The rear end of a fan-cooled pump motor needs a closure that also carries the shaft's rear bearing. Positions count backward from the housing's rear face.
- Housing: aluminium, 89 mm bore, four M5 threads on a 90 mm square. The coils end 9 mm inside it.
- Bearing: 35 mm outside, 11 mm wide, from 18 mm. Its outer ring must slide as the motor warms.
- Wave spring: 34.5 mm across, 2 mm high behind the bearing, pushing it forward with 100 N.
- Shaft: 14 mm where it leaves. A V-ring on it seals against a flat face at 34 mm.
- Fan cover: 117 mm square inside with 27.5 mm corners, held by four M4 side screws 5.5 mm from the datum and 20 mm above and below the axis. Cooling air passes between cover and shield.
- The fan starts at 47 mm.
- IP55, with sealant at the housing joint.
- 20,000 a year.

A die casting in A380 gives the cup, ears and screw blocks in one shot, and only the seats, ear faces and holes need machining.

The shield is a cup 34 mm deep with walls and floor about 3 mm thick. An 88.9 mm spigot, 4 mm long, centres it in the housing and stops 5 mm short of the coils.

Inside, a short hub holds the bearing in a 35.015 mm seat. The 0.015 mm of play lets the outer ring slide: for a 50 K rise the 156 mm aluminium housing outgrows a steel shaft by 0.000011 x 156 x 50 = 0.09 mm. The seat is 14 mm deep, so its floor at 31 mm leaves the spring its 2 mm.

The 14.5 mm shaft hole opens in a flat outer face, on which the V-ring runs.

Four ears take the M5 screws and fit the cover's rounded corners. Four blocks reach out to 0.1 mm from its side walls, so its screws don't bend the walls. Between them the body stays round and narrow for the air.

The model, in build123d:

```python
"""Rear shield."""

from build123d import *

PITCH = {3: 0.5, 4: 0.7, 5: 0.8, 6: 1, 8: 1.25, 20: 1.5}
REAR_BEARING = (15, 21.4, 35, 11)
REAR_SEAT, CHAMFER = REAR_BEARING[2] + 0.015, 0.6  # G6: the outer ring slides
FAN_BORE = 14
HOUSING_X, HOUSING_L, BARREL_R, SPIGOT_D, SPIGOT_L = 132, 156, 48.5, 89, 4
SPIGOT_R = SPIGOT_D / 2 - 0.05
EARS = 90
EAR_R = 7
SHIELD_EAR = 6
SHIELD_X = HOUSING_X + HOUSING_L
SHIELD_L, SHIELD_T, SHIELD_HUB = 34, 3, 17
COWL_HALF = 61
COWL_T = 2.5
COWL_SCREW_X = 293.5
COWL_SCREW_DROP = 20
COWL_LUG = COWL_HALF - COWL_T - 0.1
DOWN = (Align.CENTER, Align.CENTER, Align.MAX)
CUT = Mode.SUBTRACT


def bore(d, depth):
    """A hole into the face at each current location."""
    Cylinder(d / 2, depth, align=DOWN, mode=CUT)


def tapped(size, depth):
    bore(size, depth)
    bore(size - PITCH[size], depth + 2 * PITCH[size])


def turned(*outline):
    """The solid of revolution of (radius, z) corners; a third number rounds its corner."""
    with BuildPart() as part:
        with BuildSketch(Plane.XZ) as section:
            Polygon(*[corner[:2] for corner in outline], align=None)
            for r, z, radius in (corner for corner in outline if len(corner) == 3):
                fillet(section.vertices().sort_by_distance((r, z))[0], radius)
        revolve(axis=Axis.Z)
    return part.part


def square(pitch):
    return [(x * pitch / 2, y * pitch / 2) for x, y in ((1, 1), (-1, 1), (-1, -1), (1, -1))]


def ears(radius=BARREL_R):
    """A disc with the four corner ears that the motor's screws go through."""
    with BuildSketch() as sketch:
        Circle(radius)
        for corner in square(EARS)[:2]:
            SlotCenterPoint((0, 0), corner, 2 * EAR_R)
    return sketch.sketch


COWL_SCREWS = [Plane((s * COWL_LUG, t * COWL_SCREW_DROP, COWL_SCREW_X - SHIELD_X), z_dir=(s, 0, 0)) for s, t in square(2)]


def shield_room():
    r, floor, seat = SPIGOT_D / 2, SHIELD_L - SHIELD_T, REAR_BEARING[2] / 2
    return turned((0, -SPIGOT_L), (r - 2.5, -SPIGOT_L), (r - 4, floor - 1.5), (r - 5.5, floor), (seat + 5, floor), (seat + 4, floor - 1),
                  (seat + 3.3, SHIELD_HUB), (seat - 0.3, SHIELD_HUB), (seat - 0.9, floor - 0.5), (0, floor - 0.5))


def shield_casting(stock=0):
    r, floor = SPIGOT_R, SHIELD_L - SHIELD_T
    with BuildPart() as part:
        extrude(ears(), SHIELD_EAR, taper=2)
        with BuildSketch():
            with Locations(*[(s * (COWL_LUG - 12), t * COWL_SCREW_DROP) for s, t in square(2)]):
                Rectangle(24, 8)
        extrude(amount=10, taper=1)
        add(turned((0, 0), (r + 0.5, 0), (r - 1, floor), (r - 4, SHIELD_L), (0, SHIELD_L)))
        if stock:
            extrude(part.faces().sort_by(Axis.Z)[0], stock)
        add(turned((0, 0), (r + 1.4 * stock, 0), (r + stock, CHAMFER - SPIGOT_L), (r + stock - CHAMFER, -SPIGOT_L), (0, -SPIGOT_L)))
        add(shield_room(), mode=CUT)
    return part.part


SHIELD_SEAT = [(REAR_SEAT / 2 + CHAMFER, SHIELD_HUB), (REAR_SEAT / 2, SHIELD_HUB + CHAMFER), (REAR_SEAT / 2, SHIELD_L - SHIELD_T)]

with BuildPart() as part:
    add(shield_casting())
    add(turned((0, SHIELD_HUB), *SHIELD_SEAT, (0, SHIELD_L - SHIELD_T)), mode=CUT)
    Hole(FAN_BORE / 2 + 0.25)
    with Locations(*square(EARS)):
        Hole(2.75)
    with Locations(*[p.offset(1) for p in COWL_SCREWS]):
        tapped(4, 10)

result = part.part
```
